A steel ring stands round the bowl of a laboratory centrifuge, to catch pieces if the rotor bursts. Three of these supports carry it on the chassis and connect it to earth. We need 12,000 a year.

Radii are from the rotor's axis, heights from the chassis's top face.
- Ring: mild steel, 1.2 mm thick, outer radius 130.2, lower edge at height 43.5, 0.68 kg. It is plated only after its supports are on.
- Chassis: one M4 stud for each support, at radius 117.2, with a nut 7 mm across flats. Round the axis the studs stand 100, 130 and 130 degrees apart. The ring with its three supports is lowered over the studs together.
- The bowl hangs inside the ring, out to radius 126.8 and down to height 39.7.
- A burst releases up to 900 J into the ring. The supports' share of it is unknown and will be tested.
- Dry space inside the housing.

The stud lies 13 mm inside the ring's outer face, so the leg is an L whose foot turns inward under the ring. It is laser-cut from 2 mm DC01 and bent once, at an inside radius of one thickness. Plain steel spot-welds to the ring without zinc in the weld, and one plating afterwards covers both.

The upright is 67.5 high and overlaps the ring by 24, which gives room for welds one above the other. It is 18 wide. On the ring's curve its flat face stands off by only 9² / (2 x 130) = 0.3 at the edges, so the electrodes can close it.

The hole is 5 mm for an M4 stud. That half millimetre a side lets three welded legs drop over three studs. It sits 11 from the start of the bend, so the nut lies on flat metal.

Weight hardly loads it. The leg between the two 130 degree gaps bears the most, 39% of the ring: 2.6 N x 13 mm over a section modulus of 8.7 mm³ at the hole is 3.9 MPa. The burst test must judge the rest.

The model, in build123d:

```python
"""Guard leg. Three are spot-welded to the guard ring in a round jig. They hold it clear of the bowl, and earth it to the chassis.

y = 0, where the bend begins, lies at radius 128.2, and y runs outward; z = 0 is the chassis's top face.
GUARD_Z, CHASSIS_Z and FLOOR_Z are heights above the bench."""

from math import pi
from build123d import *

SHEET, BEND_K = 2, 0.38
ALLOWANCE = pi / 2 * SHEET * (1 + BEND_K)
GUARD_Z = 62
LEG_W = 18
LEG_LAP = 24
LEG_HOLE = 11
CHASSIS_Z = 16.5
FLOOR_Z = CHASSIS_Z + SHEET


def contour(*corners):
    """A flat outline from corners (x, y) or (x, y, radius)."""
    with BuildSketch() as outline:
        Polygon(*[c[:2] for c in corners], align=None)
        for x, y, radius in (c for c in corners if len(c) == 3):
            fillet(outline.vertices().sort_by_distance((x, y, 0))[0], radius)
    return outline.sketch


def flat_y(start, height):
    """Where a height on a flange lies in the blank, for a bend that begins at y = start."""
    return start + ALLOWANCE + height - 2 * SHEET


def fold(plate, start):
    """Bends all of a plate beyond y = start square upward, at a radius of one thickness."""
    axis = Axis((0, start, 2 * SHEET), (1, 0, 0))
    base = plate.split(Plane.XZ.offset(-start))
    flange = Part() + plate.split(Plane.XZ.offset(-start - ALLOWANCE), Keep.BOTTOM)
    ends = base.faces().filter_by_position(Axis.Y, start - 0.001, start + 0.001)
    return base.fuse(*(Solid.revolve(f, 90, axis) for f in ends), flange.translate((0, -ALLOWANCE, 0)).rotate(axis, 90))


def guard_leg_blank():
    half, top = LEG_W / 2, flat_y(0, GUARD_Z + LEG_LAP - FLOOR_Z)
    with BuildSketch() as blank:
        add(contour((half, -LEG_HOLE - 8, 4), (half, top, 2), (-half, top, 2), (-half, -LEG_HOLE - 8, 4)))
        with Locations((0, -LEG_HOLE)):
            Circle(2.5, mode=Mode.SUBTRACT)
    return blank.sketch


blank = guard_leg_blank()
start = 0

with BuildPart() as part:
    add(fold(extrude(blank, SHEET, dir=(0, 0, 1), mode=Mode.PRIVATE), start))

result = part.part
```
